- First bone of the ring finger on a jointed test hand that wears a powered glove; 20 a year.
- Datum: base joint's axis, 3.5 mm toward the palm from the finger's centreline. Up is toward the fingertip.
- Below: a slot in the palm, 5.2 mm wide, floor 4 mm under the axis. Behind the axis it widens to 10.2 mm, and this wide part ends 10.3 mm from the axis. The fork's tops stand 5 mm above the axis. A 2.5 mm steel pin is fixed in the palm.
- Above: the next bone's axis, 32 mm up and in line. Its tongue is 4.6 mm wide with a 3.6 mm radius; its palm side slopes back by 50°. The pin there is 2.5 x 10 mm and must be held by this bone.
- Motion: 0 to 90° at the base, 0 to 100° above, with stops.
- The glove's knit tube is 16 mm inside and should be stretched by 2 to 3 %. Its stiff hoop starts 11.5 mm up.
- Load: 12 N across the fingertip, 83 mm from the datum.

The bone needs a tongue below, a fork above and a round shank that grips the knit. I print it in resin, base joint upward, since slots and pin holes this small need fine detail.

The shank is 16.4 mm across, 2.5 % over the tube. The lower tongue is 4.6 mm wide, with 0.3 mm play on each side and a 2.9 mm running hole. Its heel meets the slot's floor at straight.

A neck 9.6 x 5 mm joins tongue and shank. It lies 5 to 10 mm behind the axis, so at 90° it comes to rest on the fork's tops. It is the weakest section: 12 N x 80 mm over 9.6 x 5² / 6 = 40 mm³ gives 24 MPa.

The upper fork has a 5.2 mm slot and 2.7 mm holes, in which the pin is bonded. Its palm side is cut back by 50°, which with the next bone's 50° stops the joint at 100°.

The model, in FreeCAD:

```python
"""Ring first bone. The origin is on the finger's centreline, level with the base joint's axis, which lies at y = -3.5, toward the palm; z is up."""

import math
import FreeCAD as App
import Part
from FreeCAD import Vector

LINING = 0.5
SHELL = 1
FINGER_R = 9.5  # over the sleeves
NECK = 11.5  # base joint to first sleeve
LINK = 32  # joint to joint
FLEXION = 100  # range of the middle joint
AXIS_Y, HUB_R, TONGUE_W, PLAY = -3.5, 3.6, 4.6, 0.3
NECK_FRONT, NECK_BACK, HEEL = 5, 10, 4  # from the base joint's axis
NECK_W, BEVEL = 9.6, 1  # the bevels spare the glove's knit and the cord along its back as a joint opens
PIN_RUN = 2.9
PIN_SEAT = 2.7
STRETCH = 0.2  # on the radius: the knit is 2.5 per cent under size, and grips the bones


def across(radius, width, z):
    """A cylinder on a joint's axis, centred on the bone."""
    return Part.makeCylinder(radius, width, Vector(-width / 2, AXIS_Y, z), Vector(1, 0, 0))


def knuckle(neck):
    """The tongue of a finger's base joint with its heel, and behind the axis a wide neck."""
    x = -TONGUE_W / 2
    hub = Part.Arc(Vector(x, AXIS_Y, HUB_R), Vector(x, AXIS_Y - HUB_R, 0), Vector(x, AXIS_Y, -HUB_R)).toShape()
    points = [(0, -HUB_R), (HUB_R, -HEEL), (NECK_BACK - BEVEL, -HEEL), (NECK_BACK, BEVEL - HEEL), (NECK_BACK, HUB_R), (0, HUB_R)]
    heel = Part.makePolygon([Vector(x, AXIS_Y + y, z) for y, z in points])
    tongue = Part.Face(Part.Wire([hub] + heel.Edges)).extrude(Vector(TONGUE_W, 0, 0))
    block = Part.makeBox(NECK_W, NECK_BACK - NECK_FRONT, neck, Vector(-NECK_W / 2, AXIS_Y + NECK_FRONT, 0))
    return tongue.fuse(block).cut(across(PIN_RUN / 2, TONGUE_W, 0)).removeSplitter()


def mitre(r, angle, z):
    """A bone's end at a joint, from the palm side to the back. The flat stops it at straight, the mitre at full flexion."""
    return [(-r - 1, z - (r + 1 + AXIS_Y) * math.tan(math.radians(angle / 2))), (AXIS_Y, z), (r - BEVEL, z), (r + 1, z - (1 + BEVEL))]


def forked(r, foot, length, angle):
    """A round bone on the given foot, which ends in the fork of the next joint."""
    points = foot + mitre(r, angle, length)[::-1]
    outline = Part.makePolygon([Vector(-r - 1, y, z) for y, z in points + points[:1]])
    shank = Part.Face(outline).extrude(Vector(2 * r + 2, 0, 0))
    shank = shank.fuse(across(HUB_R, 2 * r + 2, length))
    shank = shank.cut(across(HUB_R + PLAY, TONGUE_W + 2 * PLAY, length))
    shank = shank.cut(across(PIN_SEAT / 2, 2 * r + 2, length))
    return shank.common(Part.makeCylinder(r, 2 * length)).removeSplitter()


r = FINGER_R - SHELL - LINING + STRETCH
foot = [(-r - 1, NECK), (r + 1, NECK)]
link = forked(r, foot, LINK, FLEXION).fuse(knuckle(NECK))

result = link.removeSplitter()
Part.show(result)
```
